Each leg of a driverless pallet stacker is a pair of these parts, 94 apart, with the load rollers between them. The forks drop over the leg. Heights are from the floor, lengths from the rear face of the bulkhead.
- Fixed at the bulkhead and, up to 120, to the foot of the mast.
- Roller pivot: a 20 mm pin at length 798, height 40. It must not creep out, though the leg's width varies as welded.
- Load: 4 kN upward on each part at the pivot.
- A cross plate joins the pair near the tip, from 1,118 to 1,218, at heights 30 to 50.
- The lowered fork's underside is at 84. Keep at least 12 off the floor, and ride over small floor steps at the tip.
- 1,600 a year.

The worst moment is just behind the mast's foot: 4 kN x 678 mm = 2.7 kNm. A plain bar 25 thick and 60 high has 15,000 mm³, so it sees 181 MPa even without help from the rest of the leg. S355 carries that. At 16 off the floor its top is at 76, still 8 under the fork.

The bar runs in one piece from the bulkhead to the tip, 1,218 long, so that no joint falls where the moment is greatest. It is laser-cut from plate. The pivot hole is reamed in line with its partner after welding.

A 6 mm hole, drilled from edge to edge through the pivot hole, takes a cross pin. This locks the pivot to one bar, whatever the distance to the other. At the tip the underside rises 10 over the last 80 to climb floor steps, and the top slopes down as well.

The model, in CadQuery:

```python
"""Leg bar. y runs from the truck's nose to the forks, so the bulkhead's rear face is at y = 312; z is the height from the floor, and x = 0 is the middle of the bar's thickness."""

import cadquery as cq

WALL_Y = 302
WALL_T = 10
WALL_REAR = WALL_Y + WALL_T
GROUND = 16
LEG_H = 60
LEG_TOP = GROUND + LEG_H
LEG_T = 25
LEG_END = 1530
PIVOT_Y = 1110
ROLLER_D = 80
PIN_D = 20
LOCK_D = 6


def make_leg_bar():
    bar = (
        cq.Workplane("YZ")
        .polyline([
            (WALL_REAR, GROUND),
            (LEG_END - 80, GROUND),
            (LEG_END, GROUND + 10),
            (LEG_END, LEG_TOP - 22),
            (LEG_END - 110, LEG_TOP),
            (WALL_REAR, LEG_TOP),
        ])
        .close()
        .extrude(LEG_T / 2, both=True)
        .edges("|X and >Y")
        .fillet(4)
    )
    bar = bar.faces(">X").workplane(origin=(0, PIVOT_Y, ROLLER_D / 2)).hole(PIN_D)
    bar = bar.faces(">Z").workplane(origin=(0, PIVOT_Y, 0)).hole(LOCK_D)
    return bar


result = make_leg_bar()
```
